Inside a waiter robot's chest, a crosspiece joins two arms to a mast. Measure from its middle. The mast, a 30 mm square steel tube with 2 mm wall, ends under it there; a short post of the same tube rises from its top to the head. Each arm ends in a solid steel block, 25 mm square, that points inward and reaches to 18 mm from the middle. The block has two M6 threads in its rear face, 35 and 72 mm from the middle. The arm itself hangs 180 mm out. At assembly each arm must shift 1 mm in or out to meet the body shell, whose armholes lie 147 mm from the middle. With a guest leaning on a tray, one arm brings 287 N downward and twists the crosspiece with 122 N·m. Dry; one per robot, 150 a year.

The arms should plug in from the sides, so the crosspiece is a tube that swallows their blocks. I take the mast's own size, 30 mm square with a 2 mm wall: one stock, and flush faces for the welds to mast and post. Inside it measures 26 mm, 1 mm over the blocks.

At 180 mm long it covers 72 mm of each block and stays well inside the armholes. The 122 N·m twist gives 122,000 / (2 x 28² x 2) = 39 MPa in the wall. The 287 N, 180 mm out, adds about 28 MPa of bending.

The only machining is four 8 mm holes in the rear wall, at 35 and 72 mm either side. They give an M6 screw the 1 mm of adjustment. The screws pull each block flat against that wall; heavy washers must bridge the wide holes. The bar is sawn, drilled, welded, then coated with the mast.

The model, in build123d:

```python
"""Shoulder bar, drawn upright from one end: its middle is at z = 90, and its rear wall faces +y."""

from build123d import *

LOW = (Align.CENTER, Align.CENTER, Align.MIN)
MAST = 30
MAST_WALL = 2
MAST_CORNER = 4
BAR_L = 180
BLOCK_SCREWS = (35, 72)
BAR_HOLE = 8


def square_tube(length):
    with BuildPart() as piece:
        with BuildSketch():
            RectangleRounded(MAST, MAST, MAST_CORNER)
            RectangleRounded(MAST - 2 * MAST_WALL, MAST - 2 * MAST_WALL, MAST_CORNER - MAST_WALL, mode=Mode.SUBTRACT)
        extrude(amount=length)
    return piece.part


BAR_HOLES = [BAR_L / 2 + side * x for side in (1, -1) for x in BLOCK_SCREWS]
length = BAR_L
side = 1
holes = [(z, BAR_HOLE) for z in BAR_HOLES]

with BuildPart() as piece:
    add(square_tube(length))
    for z, d in holes:
        with Locations(Location((0, 0, z), (-90 * side, 0, 0))):
            Cylinder(d / 2, MAST, align=LOW, mode=Mode.SUBTRACT)

result = piece.part
```
